In a robot vacuum, air leaves the dust bin at its front and must reach a blower beside it. This part carries it, with a separate flat lid on top. Millimetres from the robot's centre and the floor.
- Bin outlet: x -39 to 17, z 59.5 to 66, against a foam seal on the plane y 43.3. The wall there is notched from x -44.4 to 22.4.
- Blower inlet: at (72, 87), facing up, under a foam ring 28 inside and 37 outside that reaches z 52 uncompressed.
- Lid: lies at z 66.
- Supports: two posts, tops at z 51, at (36, 52) and (50, 131), bored for 2.9 mm screws.
- A floating brush unit below must be stopped at z 51 near (-10, 30), with up to 30 N.
- Keep clear of a wheel cover at x 98, ahead of y 39.
- Suction 2.7 kPa, dusty air; 100,000 a year.

The air has to turn a corner within 15 mm of height. A closed pipe of that shape can't be drawn from a straight mould, but an open tray can, so this is an ABS tray, z 51 to 66, which the lid closes.

Walls and floor are 1.8. The channel runs along the bin's front, cuts the corner at 45 degrees, 3.5 clear of the wheel cover, and ends in a round of radius 24 about the blower's inlet. Inside it is about 30 wide and 13.2 high, some 400 mm². The bin's outlet has 56 x 6.5 = 364 mm², so the duct is nowhere tighter than its entrance.

The outlet is a notch open at the top, which needs no slide. The floor has a 28 hole over the blower and presses the foam ring by 1. Two ears, 3 thick, reach out to the posts. The flat underside at z 51 serves as the brush unit's stop. The 30 N push acts 41 to one side of the line through the two screws, which makes 1.2 N m; two ears 8 wide and 2 thick, left to hold it alone, would be twisted at about 70 MPa, where ABS shears at about 25, and the tray would tip up off its seat. A third post on that side would block the brush unit, which goes in from above. So the tray's end has a tongue, also 3 thick, that lies in a slot in the bin's wall and holds that end down with 15 N. The most loaded screw, at (36, 52), then holds 21 N, which bends its ear at 18 MPa; 2 thick, the ear would be at 41.

The chassis's designer is asked for the slot: through the wall and open to the notch, x -52.4 to -44.4, z 51 to 54.2. The tray is set down 2 ahead of its place and slid back, with its blower end held off the foam, before the screws go in.

CAD program (build123d, mm):

```python
"""Duct."""

import math
from build123d import *

EAR_T = 3  # the tongue's thickness too
DRAFT = 0.6
CLEAR = 3.2
THROAT_X = (-39, 17)
BIN_TOP = 66
OUTLET_Z = 59.5
BLOWER = (72, 87)
DUCT_Z, DUCT_SCREWS = 51, [(36, 52), (50, 131)]
BAY_FRONT = 42
TONGUE = (-52, -43, 34, 44)  # x and y; its rear edge lies in a slot in the bin's wall, against the brush unit's push


def polar(r, angle, about=(0, 0)):
    return about[0] + r * math.cos(math.radians(angle)), about[1] + r * math.sin(math.radians(angle))


def discs(d, *centres):
    with BuildSketch() as s:
        with Locations(*(centres or [(0, 0)])):
            Circle(d / 2)
    return s.sketch


def rect(x0, x1, y0, y1, r=0):
    with BuildSketch() as s:
        with Locations(((x0 + x1) / 2, (y0 + y1) / 2)):
            RectangleRounded(abs(x1 - x0), abs(y1 - y0), r) if r else Rectangle(abs(x1 - x0), abs(y1 - y0))
    return s.sketch


def wrap(*circles):
    """The taut outline round circles (x, y, r), listed anticlockwise."""
    ways = [math.degrees(math.atan2(b[1] - a[1], b[0] - a[0]) - math.acos((a[2] - b[2]) / math.dist(a[:2], b[:2]))) for a, b in zip(circles, circles[1:] + circles[:1])]
    with BuildSketch() as s:
        with BuildLine():
            for k, (c, following) in enumerate(zip(circles, circles[1:] + circles[:1])):
                turn = (ways[k] - ways[k - 1]) % 360
                ThreePointArc(*[polar(c[2], ways[k] - turn * part, c) for part in (1, 0.5, 0)])
                Line(polar(c[2], ways[k], c), polar(following[2], ways[k], following))
        make_face()
    return s.sketch


def link(a, b, w):
    return wrap((*a, w / 2), (*b, w / 2))


def prisms(sketches, z0, z1, draft=DRAFT, on=Plane.XY):
    """Sketches extruded from the height z0, where they have their size, to z1, narrowing by the draft."""
    faces = [f if f.normal_at().Z > 0 else -f for s in (sketches if isinstance(sketches, list) else [sketches]) for f in s.faces()]
    solids = [Solid.extrude_taper(f, (0, 0, abs(z1 - z0)), draft) if draft else Solid.extrude(f, (0, 0, z1 - z0)) for f in faces]
    return [on.offset(z0).location * (s if s.center().Z * (z1 - z0) > 0 else s.mirror(Plane.XY)) for s in solids]


def pad(sketches, z0, z1, draft=DRAFT, on=Plane.XY):
    add(prisms(sketches, z0, z1, draft, on))


def pocket(sketches, mouth, floor, draft=DRAFT, on=Plane.XY):
    add(prisms(sketches, mouth, floor, draft, on), mode=Mode.SUBTRACT)


def slab(sketches, z0, z1, on=Plane.XY):
    """A pad too low to need draft."""
    pad(sketches, z0, z1, 0, on)


def pierce(sketches, z0, z1, on=Plane.XY):
    """An opening too shallow to need draft."""
    pocket(sketches, z0, z1, 0, on)


def duct_plan(inset=0):
    (x, y), r = BLOWER, 24 - inset
    x0, x1, front, back = THROAT_X[0] - 5 + inset, THROAT_X[1] + 5 - inset, 8 + inset, BAY_FRONT - 0.3 - inset
    with BuildSketch() as s:
        with BuildLine():
            Polyline((x - r, y), (x - r, back), (x1, back), (x1, BAY_FRONT + 1.3 - inset), (x0, BAY_FRONT + 1.3 - inset), (x0, front), (x - 10 - inset / 2, front), (x + r, BAY_FRONT + inset / 2), (x + r, y))
            ThreePointArc((x + r, y), (x, y + r), (x - r, y))
        make_face()
    return s.sketch


with BuildPart() as duct:
    pad(duct_plan(), DUCT_Z, BIN_TOP)
    slab([link(DUCT_SCREWS[0], (DUCT_SCREWS[0][0], 36), 8), link(DUCT_SCREWS[1], (62, 104), 8), rect(*TONGUE)], DUCT_Z, DUCT_Z + EAR_T)
    pocket(duct_plan(1.8), BIN_TOP, DUCT_Z + 1.8)
    pierce([discs(28, BLOWER), discs(CLEAR, *DUCT_SCREWS)], DUCT_Z, DUCT_Z + EAR_T)
    pocket(rect(*THROAT_X, BAY_FRONT - 2, BAY_FRONT + 3), BIN_TOP, OUTLET_Z)

result = duct.part
```
